To move a 95 kg training machine, staff lift its rear and roll it on two wheels in the nose. Each wheel turns on an M8 bolt between two supports; design that support.

The wheel is 50 mm in diameter and 30 wide. Its axis lies 11.5 mm above the top of a 1.5 mm mild steel floor, and it reaches through a cut-out 46 long × 31 wide. The supports' inner faces are 15.5 mm from the wheel's mid-plane. The nose wall is 32.5 mm ahead of the axis, a bulkhead crosses the floor 253 mm behind it, and the deck is 55 mm above the floor.

Allow 250 N on each support, doubled when a wheel hits a door sill, and 250 N sideways. Indoor use. Quantity: 160 a year.

The support must hold a bolt close above a thin floor. I cut it by laser from 8 mm S235 plate and weld its lower edge to the floor, which needs no bend and no separate bracket screws.

The outline is a trapezium: 58 mm long at the floor, narrowing upward, and 25.5 mm high. The long foot spreads the weld along the thin sheet and still ends 3.5 mm short of the nose wall. The upper corners are rounded at 10 mm.

An 8.4 mm hole takes the bolt, with 9.8 mm of metal above it. At 500 N the hole's bearing stress is only 500 / (8 × 8) = 8 MPa. The thickness serves the side load instead: 250 N at 11.5 mm gives about 5 MPa at the foot. The weak spot is the thin floor beside it. The lug's inner face is flush with the cut-out, so there is sheet only on its outer side, and the same moment gives 250 × 11.5 / (58 × 1.5² / 6) = 132 MPa there. That alone is below the 235 MPa at which mild steel yields, but the wheel's load bends the same sheet. At a sill, 500 N lifts the lug 4 mm inside its outer face. Only 1 mm outside that face the two loads together give (250 × 11.5 + 500 × 5) / (58 × 1.5² / 6) = 247 MPa, so as drawn the floor yields when a wheel hits a sill in a turn.

The foot must therefore become a rib 15 mm high that runs from the nose wall to the bulkhead and is welded to both, as well as to the floor. As a beam between them it takes 500 × 32.5 × 253 / 285.5 = 14,400 N mm, which is 48 MPa in a section of 8 × 15 mm, and the sheet is left with the side load.

The model, in build123d:

```python
"""Roller lug, drawn flat about the bolt's axis: x along the floor, y up, z through the plate. PAN_Z (the floor's underside) and WHEEL_Z (the axis) are heights above the ground."""

from functools import cache
from math import asin, atan2, cos, dist, pi, sin
from build123d import *

PAN_Z = 15
PAN_T = 1.5
FLOOR_Z = PAN_Z + PAN_T
WHEEL_Z = 28
LUG_T = 8
DOWN = (Align.CENTER, Align.CENTER, Align.MAX)


def course(circles, closed=True, grow=0):
    """Tangents and arcs past circles (x, y, r): r > 0 turns left, r < 0 right, no r is a corner; grow moves it to the right."""
    cs = [(c[0], c[1], (c[2] if len(c) > 2 else 0) + grow) for c in circles]
    pairs = list(zip(cs, cs[1:] + cs[:1] if closed else cs[1:]))
    ways = [atan2(b[1] - a[1], b[0] - a[0]) - asin((b[2] - a[2]) / dist(a[:2], b[:2])) for a, b in pairs]
    on = lambda c, w: (c[0] + c[2] * sin(w), c[1] - c[2] * cos(w), 0)
    edges = []
    for k, ((a, b), w) in enumerate(zip(pairs, ways)):
        edges.append(Edge.make_line(on(a, w), on(b, w)))
        if b[2] and (closed or k < len(pairs) - 1):
            after = ways[(k + 1) % len(ways)]
            turn = (after - w) % (2 * pi) if b[2] > 0 else -((w - after) % (2 * pi))
            edges.append(Edge.make_three_point_arc(on(b, w), on(b, w + turn / 2), on(b, after)))
    return edges


def filled(edges):
    face = Face(Wire(edges))
    return face if face.normal_at().Z > 0 else -face


def around(*circles, grow=0):
    return filled(course(circles, grow=grow))


def corner_circles(corners):
    """Corners (x, y, r) of a polygon, as the circles that round them."""
    circles = []
    for a, p, b in zip(corners[-1:] + corners[:-1], corners, corners[1:] + corners[:1]):
        if len(p) < 3:
            circles.append(p)
            continue
        u, v = (Vector(q[0] - p[0], q[1] - p[1]).normalized() for q in (a, b))
        centre = Vector(p[0], p[1]) + (u + v) * (p[2] / abs(u.cross(v).Z))
        circles.append((centre.X, centre.Y, p[2] if v.cross(u).Z > 0 else -p[2]))
    return circles


def rounded(*corners):
    return around(*corner_circles(list(corners)))


def top(z):
    return Pos(0, 0, z)


def holes(on, points, d, depth, sink=0, lead=0):
    """Holes down into the plane on; sink is the size of a countersunk screw, lead a chamfer at the mouth."""
    mouth = 1.12 * sink if sink else d / 2 + lead
    with Locations(*[on * Pos(x, y) for x, y in points]):
        Cylinder(d / 2, depth, align=DOWN, mode=Mode.SUBTRACT)
        if mouth > d / 2:
            Cone(d / 2, mouth, mouth - d / 2, align=DOWN, mode=Mode.SUBTRACT)


@cache
def make_roller_lug():
    floor = FLOOR_Z - WHEEL_Z
    with BuildPart() as lug:
        extrude(rounded((29, floor), (18, 14, 10), (-18, 14, 10), (-29, floor)), LUG_T)
        holes(top(LUG_T), [(0, 0)], 8.4, LUG_T)
    return lug.part


result = make_roller_lug()
```
